One tooth at a time, this piece stops an exoskeleton's left elbow from straightening. Datum: its pivot axis and the upper arm's outer face; x rearward, y up, z outward; mm.

- Toothed wheel: centre 63 below, 90 across, z 10.5 to 20.5; 30 teeth, 4.5 deep, with radial locking faces. The engaged face lies 43° from up toward the rear, seen from the wheel's centre.
- Pivot bush: 18 outside, z 10.8 to 18.8, fixed here.
- Spring peg: 3 mm, 7 deep from the inner face, at radius 20, 105° from up toward the rear.
- Servo bar: 14 x 6, z 18.9 to 20.4, centred on the pivot. It must lift the piece, yet let it click by itself, up to 20°.
- A 7 mm washer at z 21.6, on a 5.4 neck, must keep it on.
- A finger must lift it too.
- Tooth load 440 N at rest, and 1160 N when the arm falls back a whole tooth and is caught. Ten a year.

The tooth load runs as compression from the tip to the pivot. It bears on the rear lower side of the bore, where the body is thick, so the hub's front has only a 2 mm wall, down to 0.9 in a shallow slot.

The tip touches the tooth over about 2.2 by 9.5 mm, at 21 MPa, and at 56 MPa when it catches a falling arm. That and the wear of clicking call for anodised 7075. It is milled in three set-ups, with the outline as a plain profile 11 mm thick.

With the face at 43 degrees, the push passes slightly to one side of the pivot and draws the pawl in. The tip is rounded to R1.4.

Beyond the bush's bore lies a pocket for the servo's bar. Its walls leave the bar idle while the pawl clicks; only the front half of the lower wall is pushed, to lift. A 0.8 mm web over the pocket sits under the washer and keeps the pawl on. The corner at the back is a tab for a finger.

The model, in OpenSCAD:

```openscad
// Left pawl.

$fn = 96;

PAWL_SWING = 20;
BUSH_D = 18;
LEAD_IN = 0.3;
WHEEL_R = 45;
TOOTH_H = 4.5;
CATCH_ANGLE = 43;
PAWL_AT = 63;
PAWL_FOOT = 11;
PAWL_T = 11;
PAWL_HUB_R = 11;
PAWL_TIP_R = 1.4;
PAWL_PEAK = [3.5, 13];
PAWL_TAB = [24.5, 3];
PAWL_NOTCH = [21.5, -4];
PAWL_BACK = [36, -21];
HUB_SLOT_L = 8.5;
HUB_SLOT_W = 4;
HUB_SLOT_DEPTH = 1.1;
HUB_SLOT_Z = 18;
PAWL_BUSH_L = 8;
PAWL_BUSH_FOOT = 10.8;
PEG_R = 20;
PEG_ANGLE = 105;
PEG_D = 3;
PEG_DEPTH = 7;
DOG_BAR_L = 14;
DOG_BAR_W = 6;
DOG_PLAY = 0.5;
DOG_ROOM_R = 8.1;
PAWL_BORE_TOP = PAWL_BUSH_FOOT + PAWL_BUSH_L;
PAWL_WEB = 20.6;
PAWL_WEB_TOP = 21.4;
PAWL_WEB_BORE = 6.2;
PAWL_RECESS_D = 8;
eps = 0.01;

// A point at an angle from straight up toward the rear.
function polar(radius, angle) = radius * [sin(angle), cos(angle)];

// The arc that rounds corner p between its neighbours a and b.
function rounded(a, p, b, r) =
    r == 0 ? [p] :
    let (
        u = (a - p) / norm(a - p),
        v = (b - p) / norm(b - p),
        half = acos(u * v) / 2,
        centre = p + (u + v) / norm(u + v) * r / sin(half),
        from = p + u * r / tan(half) - centre,
        to = p + v * r / tan(half) - centre,
        sweep = 180 - 2 * half,
        n = ceil(sweep * $fn / 360)
    )
    [for (i = [0 : n])
        centre + (from * sin(sweep * (1 - i / n)) + to * sin(sweep * i / n)) / sin(sweep)];

// A solid of revolution about z, from [radius, z] points.
module turned(profile) {
    rotate_extrude() polygon(profile);
}

// From z = 0 down, with a lead-in.
module dowel_hole(d, depth) {
    turned([[0, eps], [0, -depth], [d / 2, -depth], [d / 2, -LEAD_IN],
            [d / 2 + LEAD_IN, 0], [d / 2 + LEAD_IN, eps]]);
}

// A point of the pawl: along the locking face from the wheel's centre, and ahead of that face.
function at_catch(radius, ahead) =
    polar(radius, CATCH_ANGLE) + polar(ahead, CATCH_ANGLE - 90) - [0, PAWL_AT];

module pawl_outline() {
    tip = at_catch(WHEEL_R - TOOTH_H + 0.04, 0);
    heel_end = at_catch(WHEEL_R + 3, 0);
    knee = at_catch(WHEEL_R + 0.3, 9.5);
    top_angle = -17;
    bottom_angle = 206 - 360;
    steps = 48;

    // Each corner with its fillet radius
    path = [
        [polar(PAWL_HUB_R, bottom_angle), 0],
        [knee, 3.5],
        [tip, PAWL_TIP_R],
        [heel_end, 0],
        [PAWL_BACK, 1],
        [PAWL_NOTCH, 3.5],
        [PAWL_TAB, 1],
        [PAWL_PEAK, 1],
        [polar(PAWL_HUB_R, top_angle), 0]
    ];
    polygon(concat(
        [for (i = [1 : len(path) - 2])
            each rounded(path[i - 1][0], path[i][0], path[i + 1][0], path[i][1])],
        [for (i = [0 : steps])
            polar(PAWL_HUB_R, top_angle + (bottom_angle - top_angle) * i / steps)]
    ));
}

// The pocket in which the dog's bar idles while the pawl swings. The bar meets only the front half of its lower wall.
module dog_room() {
    flank = DOG_BAR_W / 2 + DOG_PLAY;
    knee = -flank * tan(PAWL_SWING / 2);
    wide = flank + (DOG_BAR_L - knee) * tan(PAWL_SWING);
    top = flank + DOG_BAR_L / 2 * sin(PAWL_SWING);
    offset(r = 1.3) offset(delta = -1.3)
        intersection() {
            polygon([[DOG_BAR_L, -wide], [DOG_BAR_L, top], [-DOG_BAR_L, top],
                     [-DOG_BAR_L, -flank], [knee, -flank]]);
            circle(DOG_ROOM_R);
        }
}

module hub_slot() {
    translate([-PAWL_HUB_R - eps, 0, HUB_SLOT_Z])
        rotate([90, 0, 90])
            linear_extrude(HUB_SLOT_DEPTH + eps)
                hull()
                    for (side = [-1, 1])
                        translate([side * (HUB_SLOT_L - HUB_SLOT_W) / 2, 0])
                            circle(d = HUB_SLOT_W);
}

PEG_AT = polar(PEG_R, PEG_ANGLE);

module left_pawl() {
    top = PAWL_FOOT + PAWL_T;
    r = BUSH_D / 2;
    difference() {
        translate([0, 0, PAWL_FOOT]) linear_extrude(PAWL_T) pawl_outline();
        turned([[0, PAWL_FOOT - eps], [r + LEAD_IN, PAWL_FOOT - eps], [r + LEAD_IN, PAWL_FOOT],
                [r, PAWL_FOOT + LEAD_IN], [r, PAWL_BORE_TOP], [PAWL_WEB_BORE / 2, PAWL_BORE_TOP],
                [PAWL_WEB_BORE / 2, PAWL_WEB_TOP], [PAWL_RECESS_D / 2, PAWL_WEB_TOP],
                [PAWL_RECESS_D / 2, top + eps], [0, top + eps]]);
        linear_extrude(PAWL_WEB) dog_room();
        translate([PEG_AT[0], PEG_AT[1], PAWL_FOOT])
            rotate([180, 0, 0])
                dowel_hole(PEG_D, PEG_DEPTH + 0.5);
        hub_slot();
    }
}

left_pawl();
```
